Inside a wafer robot's can, a plate joins the shaft-seal housing, the lifting column and three drives. With the shaft axis as origin and the plate's top as z 0: the housing, 112 mm in diameter, ends at z -12, its shafts run on down through the plate, and its 184 mm flange rests on top, to be held from below by eight M5 on a 168 mm circle from 22.5 degrees. The column's end meets the underside, with M6 threads at (±56, -53), (±56, -88), (±18, -89.5) and 6 mm dowels at (±34, -89.5). The lift's rail, 20 mm wide about x 0, is screwed to the column's back beforehand; it reaches from y -96 towards -y, and rises 8 mm past the plate's underside. Each drive hangs on four M6 screws, 45 mm either side of its radial line: 94.4 and 120.4 mm out at 180 degrees, 90.6 and 116.6 at 0 and 90 degrees; each must shift 2 mm both ways along that line to tension its belt. Air lifts the housing with 1.6 kN. The plate travels 42 mm between y -105 and 132, inside radius 143.5. Make 150 a year.

All the joints lie in two parallel faces, so a flat plate does the work: 6061, 15 mm thick, milled and anodised.

Eight flats bound the outline, and a circle of 138 mm radius trims the corners that would come nearer than 5.5 mm to the can's wall. The flats at y -96 and y 129 stay clear of the frame. But the rail begins at y -96 too: with a straight edge there, a plate cut only 0.1 mm full would not go down past it onto the dowels. So a notch about x 0, 1 mm deep through the whole thickness, clears the rail. Its floor is 24 mm wide, and its ends are round, so that a 10 mm cutter mills it along with the outline.

The centre is bored to 112.1 mm for the housing. The air pulls the housing up, so its eight screws carry 1,600 / 8 = 200 N each; their heads sink 5 mm into the underside. The column's six M6 screws come from above and sink 7 mm, out of the way of whatever stands on the plate. Two reamed 6 mm holes fix the column's position.

Twelve radial slots, 6.6 mm wide with 4 mm between end centres, let each drive slide 2 mm either way. No separate tensioner is needed.

CAD program (build123d, mm):

```python
"""Carriage plate."""

import math
from collections import namedtuple
from functools import cache
from build123d import *

LEAD_IN = 0.5
CLEARANCE = {3: 3.4, 4: 4.5, 5: 5.5, 6: 6.6}
COUNTERBORE = {3: 6, 4: 7.5, 5: 9.5, 6: 10.5}
CHANNEL_FLOOR = -126
POST_FACE = 132
RAIL_Y = CHANNEL_FLOOR + 30
PLATE_T, PLATE_R = 15, 138
COLUMN_WIDE = 68
HOUSING_D = 112
TOOTH_PITCH = 5
Drive = namedtuple("Drive", "angle z teeth pinion belt width")
DRIVES = {"Turn": Drive(180, -50, 62, 31, 420, 25), "Near": Drive(0, -77, 48, 32, 375, 16), "Far": Drive(90, -102, 48, 32, 375, 16)}
PULLEY_RIM = 2


def polar(r, angle):
    return r * math.cos(math.radians(angle)), r * math.sin(math.radians(angle))


def circle_of(d, count, start=0):
    return [polar(d / 2, start + 360 / count * k) for k in range(count)]


def grid(xs, ys):
    return [(x, y) for x in xs for y in ys]


def down(points, z):
    """Sites of holes or screws that point down from height z."""
    return [Location((x, y, z)) for x, y in points]


def up(points, z):
    return [Location((x, y, z), (180, 0, 0)) for x, y in points]


def centres(teeth, other, length):
    """Centre distance of two toothed pulleys in a belt of that length."""
    free = length - (teeth + other) * TOOTH_PITCH / 2
    return round((free + math.sqrt(free**2 - 2 * ((teeth - other) * TOOTH_PITCH / math.pi) ** 2)) / 4, 1)


BELLOWS_FOOT_SCREWS = circle_of(168, 8, 22.5)
COLUMN_SCREWS = [*grid((-56, 56), (-53, -88)), *grid((-18, 18), (-89.5,))]
COLUMN_PINS = grid((-34, 34), (-89.5,))
DRIVE_POSTS = grid((4, 30), (-45, 45))


def section(*corners):
    """Half section of a turned piece from (diameter, z) or (diameter, z, chamfer)."""
    spots, points = [Vector(c[0] / 2, c[1]) for c in corners], []
    for k, corner in enumerate(corners):
        beside = (spots[k - 1], spots[(k + 1) % len(spots)])
        points += [spots[k] + (other - spots[k]).normalized() * corner[2] for other in beside] if any(corner[2:]) else [spots[k]]
    with BuildSketch(Plane.XZ) as sketch:
        Polygon(*points, align=None)
    return sketch.sketch


@cache
def cutter(*steps):
    with BuildPart() as tool:
        revolve(section((0, steps[0][1]), *steps, (0, steps[-1][1])), Axis.Z)
    return tool.part


def sink(sites, *steps):
    tool = cutter(*steps)
    with Locations(*sites):
        add(tool, mode=Mode.SUBTRACT)


def reamed(sites, d, depth, lead=0.3):
    sink(sites, (d + 2 * lead, 0), (d, -lead), (d, -depth))


def counterbored(sites, m, sunk, depth):
    sink(sites, (COUNTERBORE[m], 0), (COUNTERBORE[m], -sunk), (CLEARANCE[m], -sunk), (CLEARANCE[m], -depth))


def drive_at(drive):
    """The output face of a drive's gear, from the top of the carriage plate."""
    angle, z, teeth, pinion, belt, _ = DRIVES[drive]
    return Rot(0, 0, angle) * Pos(centres(teeth, pinion, belt), 0, z - PULLEY_RIM)


with BuildPart() as plate:
    with BuildSketch() as plan:
        Circle(PLATE_R)
        Polygon((-PLATE_R, -60), (-COLUMN_WIDE - 2, RAIL_Y), (COLUMN_WIDE + 2, RAIL_Y), (PLATE_R, -60), (PLATE_R - 6, 60), (60, POST_FACE - 3),
                (-60, POST_FACE - 3), (6 - PLATE_R, 60), align=None, mode=Mode.INTERSECT)
        with Locations((0, RAIL_Y + 1 - 5)):  # notch, 1 deep, that clears the rail; its ends suit a 10 mm cutter
            SlotCenterToCenter(24, 10, mode=Mode.SUBTRACT)
        for drive in DRIVES:  # slots to tension the belts
            with Locations(*(Pos(0, 0, -drive_at(drive).position.Z) * drive_at(drive) * Pos(*p) for p in DRIVE_POSTS)):
                SlotCenterToCenter(4, CLEARANCE[6], mode=Mode.SUBTRACT)
    extrude(amount=-PLATE_T)
    reamed(down([(0, 0)], 0), HOUSING_D + 0.1, PLATE_T, LEAD_IN)
    counterbored(up(BELLOWS_FOOT_SCREWS, -PLATE_T), 5, 5, PLATE_T)
    counterbored(down(COLUMN_SCREWS, 0), 6, 7, PLATE_T)
    reamed(down(COLUMN_PINS, 0), 6, PLATE_T)

result = plate.part
```
